The anchor is the handle on the back of a hardness tester's impact body: a collet grabs it, draws the body back against a spring and later lets go. Use the body's rear face as datum, rearward positive.

The body has a 4.5 mm hole, 4.1 deep, with a magnet ending 3.7 below the face. The impact spring, 5.8 inside, bears on the face around the anchor and needs centring. The collet's four hooks are 1 mm thick and close to a 1.8 mm hole, with a 2.7 mm chamber 4 mm long behind. When holding, their rear face must be at 4.5. During loading the collet's front may come as near as 1.2. The pull is 1.1 N. If the body overruns, a 1.1 mm pin stops the anchor's end, 5.9 behind the datum at first contact. The anchor also sees every impact at 2 m/s and must not disturb the magnet. 3,000 a year.

Next to a magnet the anchor has to be practically non-magnetic, and at this size it is a bar-turning job, so I use 303 stainless.

The plug is 4.53 across for a 0.03 mm press fit and 3.6 long, which leaves 0.1 mm to the magnet. A 5.5 mm flange, 1 mm thick, seats on the body and centres the spring with 0.15 all round. It also stays 0.2 clear of the collet at its nearest.

The neck is 1.6 across, so the hooks can close to 1.8 without touching it. It is 3.5 long, which puts the underside of the head at 4.5. The head is 2.3 across, so the hooks overlap it by 0.25 all round. Its underside is square, because a sloped one would let the spring's pull open the jaws. On the other side it tapers to 1.3 to spread them during loading, and the flat end meets the stop pin.

The part in build123d (millimetres):

```python
"""Anchor."""

from build123d import *

EDGE = 0.3
BODY_L = 18.5
MAGNET_L = 4
MAGNET_Z = 10.8
PLUG_D, PLUG_TIGHT, PLUG_L = 4.5, 0.03, BODY_L - MAGNET_Z - MAGNET_L - 0.1
ANCHOR_FLANGE_D, ANCHOR_FLANGE_L, ANCHOR_NECK_D, ANCHOR_NECK_L = 5.5, 1, 1.6, 3.5  # the neck lets it be loaded while it stands on the work
ANCHOR_HEAD_D, ANCHOR_HEAD_L, ANCHOR_LAND, ANCHOR_TIP_D = 2.3, 1.4, 0.3, 1.3


def rod(d, z0, z1, mode=Mode.ADD):
    with Locations((0, 0, (z0 + z1) / 2)):
        Cylinder(d / 2, z1 - z0, mode=mode)


def cone(d0, d1, z0, z1, mode=Mode.ADD):
    with Locations((0, 0, (z0 + z1) / 2)):
        Cone(d0 / 2, d1 / 2, z1 - z0, mode=mode)


def rim(builder, d, z):
    """The circular edge of that diameter at that height."""
    return [e for e in builder.edges().filter_by(GeomType.CIRCLE) if abs(2 * e.radius - d) + abs(e.arc_center.Z - z) < 1e-4]


head = ANCHOR_FLANGE_L + ANCHOR_NECK_L
with BuildPart() as anchor:
    rod(PLUG_D + PLUG_TIGHT, -PLUG_L, 0)
    rod(ANCHOR_FLANGE_D, 0, ANCHOR_FLANGE_L)
    chamfer(rim(anchor, PLUG_D + PLUG_TIGHT, -PLUG_L) + rim(anchor, ANCHOR_FLANGE_D, ANCHOR_FLANGE_L), EDGE)
    rod(ANCHOR_NECK_D, ANCHOR_FLANGE_L, head)
    rod(ANCHOR_HEAD_D, head, head + ANCHOR_LAND)
    cone(ANCHOR_HEAD_D, ANCHOR_TIP_D, head + ANCHOR_LAND, head + ANCHOR_HEAD_L)

result = anchor.part
```
